Design the link between two alignment pyramids in a prosthetic leg, just below the socket.

Datum is the root of the lower pyramid, which points up. The upper one points down, with its root 38.5 mm higher on the same axis. Both are the standard kind: four flats leaning 14°, 16 mm across the wide end, 11 mm high, on a dome of 25 mm radius. Four M8 set screws per pyramid press square on the flats, 6.8 mm from the root, and are tightened to 15 N m. Each pyramid must be able to tilt 7° any way about its dome's centre, 22.7 mm behind its root.

Worst loads are 2,490 N along the leg, 214 N m of bending and 19 N m of twist. Sweat reaches it. Yearly need: 5,000.

Tightening is the hard case. 15 N m on an M8 screw gives about 15 / (0.2 × 0.008) = 9.4 kN, and four of them push each end outwards. I estimate 420 MPa in the corners of the opening. Grade 2 titanium yields at 275, so this is grade 5, which also resists sweat.

The body is turned from tube, with a spherical seat of 25 mm radius at each end for the domes. A square window, 24.6 mm wide with 5 mm corners, is broached through. A pyramid tilted 7° reaches 12.05 mm towards a flat side, which leaves 0.25 mm. Towards a corner it reaches 14.5 mm, and the corner lies at 15.3. A round bore would need that larger radius everywhere and take over 2 mm of thread from every screw.

The ends are 43 mm across for thread length. Between them the body narrows to 35 mm, and facets between the screws remove more metal.

The model, in CadQuery:

```python
"""Double adapter."""

import math
import cadquery as cq


def tan(degrees):
    return math.tan(math.radians(degrees))


SOCKET_LAND = 89
ROTATOR_LAND = 50.5
QUARTERS = (0, 90, 180, 270)
DOME_R = 25
PYRAMID_WIDTH, PYRAMID_HEIGHT, PYRAMID_SLOPE, PYRAMID_R = 16, 11, 14, 10.5
DOME_CENTRE = -math.sqrt(DOME_R**2 - PYRAMID_R**2)
RECEIVER_BORE, RECEIVER_SEAT = 12, 17  # radii
WINDOW, WINDOW_CORNER = 24.6, 5  # square: the pyramid tilts into the corners, and the screws keep their length of thread
THROAT, MIDSEAT, MOUTH = (
    DOME_CENTRE + math.sqrt(DOME_R**2 - r**2)
    for r in (RECEIVER_BORE, (RECEIVER_BORE + RECEIVER_SEAT) / 2, RECEIVER_SEAT)
)
GRIP_Z = 6.8  # where the four M8 screws bear on the flats
GRIP_R = PYRAMID_WIDTH / 2 - (PYRAMID_HEIGHT - GRIP_Z) * tan(PYRAMID_SLOPE)
DOUBLE_SPAN = SOCKET_LAND - ROTATOR_LAND
DOUBLE_R, DOUBLE_WAIST, DOUBLE_FACET = 21.5, 17.5, 18.2
MIDDLE = DOUBLE_SPAN / 2


def rims(z):
    """Picks the circles at height z and at the same distance from the other end."""
    return lambda e: e.geomType() == "CIRCLE" and abs(abs(e.Center().z - MIDDLE) - (MIDDLE - z)) < 0.01


adapter = (
    cq.Workplane("XZ")
    .moveTo(RECEIVER_BORE, THROAT)
    .threePointArc(((RECEIVER_BORE + RECEIVER_SEAT) / 2, MIDSEAT), (RECEIVER_SEAT, MOUTH))
    .lineTo(18, MOUTH)
    .lineTo(DOUBLE_R, 1)
    .lineTo(DOUBLE_R, 6.5)
    .lineTo(DOUBLE_WAIST, 12.5)
    .lineTo(DOUBLE_WAIST, DOUBLE_SPAN - 12.5)
    .lineTo(DOUBLE_R, DOUBLE_SPAN - 6.5)
    .lineTo(DOUBLE_R, DOUBLE_SPAN - 1)
    .lineTo(18, DOUBLE_SPAN - MOUTH)
    .lineTo(RECEIVER_SEAT, DOUBLE_SPAN - MOUTH)
    .threePointArc(
        ((RECEIVER_BORE + RECEIVER_SEAT) / 2, DOUBLE_SPAN - MIDSEAT),
        (RECEIVER_BORE, DOUBLE_SPAN - THROAT),
    )
    .close()
    .revolve(360, (0, 0, 0), (0, 1, 0))
)
for z, radius in ((1, 2), (6.5, 3), (12.5, 6)):
    adapter = adapter.edges().filter(rims(z)).fillet(radius)

# oval facets between the screws
facets = cq.Workplane("XY").box(2 * DOUBLE_FACET, 2 * DOUBLE_FACET, 4 * DOUBLE_SPAN).rotate((0, 0, 0), (0, 0, 1), 45)
adapter = adapter.intersect(facets)

window = (
    cq.Workplane("XY", origin=(0, 0, MOUTH))
    .rect(WINDOW, WINDOW)
    .extrude(DOUBLE_SPAN - 2 * MOUTH)
    .edges("|Z")
    .fillet(WINDOW_CORNER)
)
adapter = adapter.cut(window)

# M8 alignment screws, square to the pyramid's flats
slope = math.radians(PYRAMID_SLOPE)
screw = (
    cq.Workplane(cq.Plane((GRIP_R, 0, GRIP_Z), (0, 1, 0), (math.cos(slope), 0, -math.sin(slope))))
    .workplane(offset=0.5)
    .circle(8 / 2)
    .extrude(16.5)
)
for turn in QUARTERS:
    lower = screw.rotate((0, 0, 0), (0, 0, 1), turn)
    upper = lower.rotate((0, 0, MIDDLE), (1, 0, MIDDLE), 180)
    adapter = adapter.cut(lower).cut(upper)

result = adapter
```
